- The last piece of a robot arm: tools bolt to one side and the last joint to the other. Datum: the face on which the joint's flange seats.
- Tool face, 28.15 mm from the datum: ISO 9409-1-50-4-M6, with a 63 mm spigot, a 31.5 H7 recess, four M6 on a 50 mm circle at 45°, 135°, 225° and 315°, and a 6 H7 pin hole at 0°.
- Joint side: a flange 69.9 mm across and 5 mm thick, held by ten M3 screws on a 61 mm circle at ±30° to ±150°. A 3 mm guide pin stands at 180°, and a radial M3 locking screw enters at 0°, 2.5 mm above the datum.
- Inside: a round circuit board, 50 mm across, on two M2 screws 43 mm apart, with at least 10 mm above it for a wire loop.
- An M8 × 1 panel socket enters radially at 0°, 7.5 mm from the datum toward the tool.
- 28 N m peak; splashes; people's hands nearby.
- 1,500 a year.

Two bolted faces and a circuit board must share 28 mm of height. The part is a turned cup in aluminium 6061-T6, 75 mm across, with milled holes and an anodised surface.

The joint side is a recess 70 mm across and 5 mm deep. Below it a 52 mm room goes down 14 mm to a ledge for the board, which leaves 12.4 mm above the board for the wires. A 36 mm well goes 4.5 mm deeper.

The ledge's depth also serves the tool threads. From tool face to ledge there is 14.15 mm of metal. The M6 threads are 8 mm deep, and their drill points stop about 3 mm short of the room, so the holes stay blind and let no splash in.

The side wall is about 11 mm thick at the socket. It takes 8 mm of M8 thread behind a 12 mm spot face for the sealing nut. No joint screw stands at 0°, so the socket's hole meets none.

CAD program (CadQuery, mm):

```python
"""Tool flange."""

from math import cos, radians, sin, tan
import cadquery as cq

WRIST_STEP = 94.65  # from one small module to the next
TOOL_OFFSET = 82.3  # axis 5 to the tool face
LEAD_IN = 0.5
PITCH = {2: 0.4, 3: 0.5, 6: 1}
COUNTERBORE_D = 6
SIDE_X = 40.5
LIP_T = 5
BRANCH_D = 75
FLANGE_D = 70
SEAM_R = 30.5
SCREW = 3
SEAM_THREAD = 5.5
RIM_CHAMFER = 0.5
SPOT_D = BRANCH_D - 0.4
SEAM_ANGLES = [side * a for side in (1, -1) for a in range(30, 180, 30)]  # five screws a side
GUIDE_PIN_D = 3
GUIDE_PIN_IN = 3
CORNERS = (45, 135, 225, 315)
TOOL_H = TOOL_OFFSET + SIDE_X - WRIST_STEP
TOOL_SPIGOT_D, TOOL_SPIGOT_H, TOOL_RECESS_D, TOOL_RECESS_H, TOOL_BOLT_R, TOOL_THREAD, TOOL_PIN_D, TOOL_PIN_IN = 63, 6.5, 31.5, 6, 25, 8, 6, 6  # ISO 9409-1-50-4-M6
TOOL_EDGE_R = 2
TOOL_ROOM_D = 52
TOOL_LEDGE = 14
TOOL_WELL_D = 36
TOOL_WELL = 18.5
TOOL_BOARD_SCREW_R = 21.5
TOOL_BOARD_THREAD = 4.5
TOOL_LINE_Z, TOOL_LINE_W = -4, 0.5  # a vee of 90 degrees, which leaves the hand no square edge
TOOL_SOCKET = (BRANCH_D / 2 - 0.5, 0, -7.5)  # M8, eight pins, IEC 61076-2-104
SOCKET_M = 8
SOCKET_PITCH = 1
SOCKET_THREAD = 8
SOCKET_DRILLED = 13
SOCKET_SEAT_D = 12


def circle_of(r, angles):
    return [(r * cos(radians(a)), r * sin(radians(a))) for a in angles]


def drill_cut(workplane, places, d, depth, mouth_d, mouth_depth, lead_in=0):
    """What a 140 degree drill takes out below the workplane, widened at the mouth by a tap or reamer."""
    mouth = [(mouth_d / 2 + lead_in, 0), (mouth_d / 2, -lead_in)] if lead_in else [(mouth_d / 2, 0)]
    cut = (
        cq.Workplane("XZ")
        .polyline([(0, 0), *mouth, (mouth_d / 2, -mouth_depth), (d / 2, -mouth_depth),
                   (d / 2, -depth), (0, -depth - d / 2 * tan(radians(20)))])
        .close()
        .revolve(360, (0, 0, 0), (0, 1, 0))
        .val()
    )
    return workplane.pushPoints(places).eachpoint(lambda loc: cut.moved(loc), True)


def tapped_holes(workplane, places, m, depth, pitch=None, drilled=None, lead_in=0):
    pitch = pitch or PITCH[m]
    return drill_cut(workplane, places, m - pitch, drilled or depth + 2 * pitch, m, depth, lead_in)


def reamed_holes(workplane, places, d, depth, lead_in=0):
    return drill_cut(workplane, places, d - 0.2, depth + 0.7, d, depth, lead_in)


shoulder = TOOL_SPIGOT_H - TOOL_H
flange = (
    cq.Workplane("XZ")
    .moveTo(0, TOOL_RECESS_H - TOOL_H)
    .lineTo(TOOL_RECESS_D / 2, TOOL_RECESS_H - TOOL_H)
    .lineTo(TOOL_RECESS_D / 2, LEAD_IN - TOOL_H)
    .lineTo(TOOL_RECESS_D / 2 + LEAD_IN, -TOOL_H)
    .lineTo(TOOL_SPIGOT_D / 2 - LEAD_IN, -TOOL_H)
    .lineTo(TOOL_SPIGOT_D / 2, LEAD_IN - TOOL_H)
    .lineTo(TOOL_SPIGOT_D / 2, shoulder)
    .lineTo(BRANCH_D / 2 - TOOL_EDGE_R, shoulder)
    .tangentArcPoint((BRANCH_D / 2, shoulder + TOOL_EDGE_R), relative=False)
    .lineTo(BRANCH_D / 2, TOOL_LINE_Z)
    .lineTo((BRANCH_D - TOOL_LINE_W) / 2, TOOL_LINE_Z + TOOL_LINE_W / 2)
    .lineTo(BRANCH_D / 2, TOOL_LINE_Z + TOOL_LINE_W)
    # the recess of the seam, which pilots an output flange
    .lineTo(BRANCH_D / 2, LIP_T - RIM_CHAMFER)
    .lineTo(BRANCH_D / 2 - RIM_CHAMFER, LIP_T)
    .lineTo(FLANGE_D / 2 + LEAD_IN, LIP_T)
    .lineTo(FLANGE_D / 2, LIP_T - LEAD_IN)
    .lineTo(FLANGE_D / 2, 0)
    # the room for the board and the well below it
    .lineTo(TOOL_ROOM_D / 2 + LEAD_IN, 0)
    .lineTo(TOOL_ROOM_D / 2, -LEAD_IN)
    .lineTo(TOOL_ROOM_D / 2, -TOOL_LEDGE)
    .lineTo(TOOL_WELL_D / 2, -TOOL_LEDGE)
    .lineTo(TOOL_WELL_D / 2, -TOOL_WELL)
    .lineTo(0, -TOOL_WELL)
    .close()
    .revolve(360, (0, 0, 0), (0, 1, 0))
)

# ten threads, the guide pin's hole and the alignment screw's hole
seam = cq.Workplane("XY")
alignment = cq.Workplane("YZ", origin=(SPOT_D / 2, 0, LIP_T / 2))
flange = (
    flange
    .cut(tapped_holes(seam, circle_of(SEAM_R, SEAM_ANGLES), SCREW, SEAM_THREAD))
    .cut(reamed_holes(seam, [(-SEAM_R, 0)], GUIDE_PIN_D, GUIDE_PIN_IN))
    .cut(alignment.circle(COUNTERBORE_D / 2).extrude(3))
    .cut(alignment.circle(1.6).extrude(-3.5))
)

# the four threads, then the pin's hole
tool_face = cq.Workplane(cq.Plane(origin=(0, 0, -TOOL_H), xDir=(1, 0, 0), normal=(0, 0, -1)))
flange = (
    flange
    .cut(tapped_holes(tool_face, circle_of(TOOL_BOLT_R, CORNERS), 6, TOOL_THREAD, lead_in=LEAD_IN))
    .cut(reamed_holes(tool_face, [(TOOL_BOLT_R, 0)], TOOL_PIN_D, TOOL_PIN_IN, lead_in=LEAD_IN))
)

ledge = cq.Workplane("XY", origin=(0, 0, -TOOL_LEDGE))
flange = flange.cut(tapped_holes(ledge, circle_of(TOOL_BOARD_SCREW_R, (90, 270)), 2, TOOL_BOARD_THREAD))

socket = cq.Workplane("YZ", origin=TOOL_SOCKET)
flange = (
    flange
    .cut(socket.circle(SOCKET_SEAT_D / 2).extrude(2))
    .cut(tapped_holes(socket, [(0, 0)], SOCKET_M, SOCKET_THREAD, SOCKET_PITCH, drilled=SOCKET_DRILLED))
)

result = flange
```
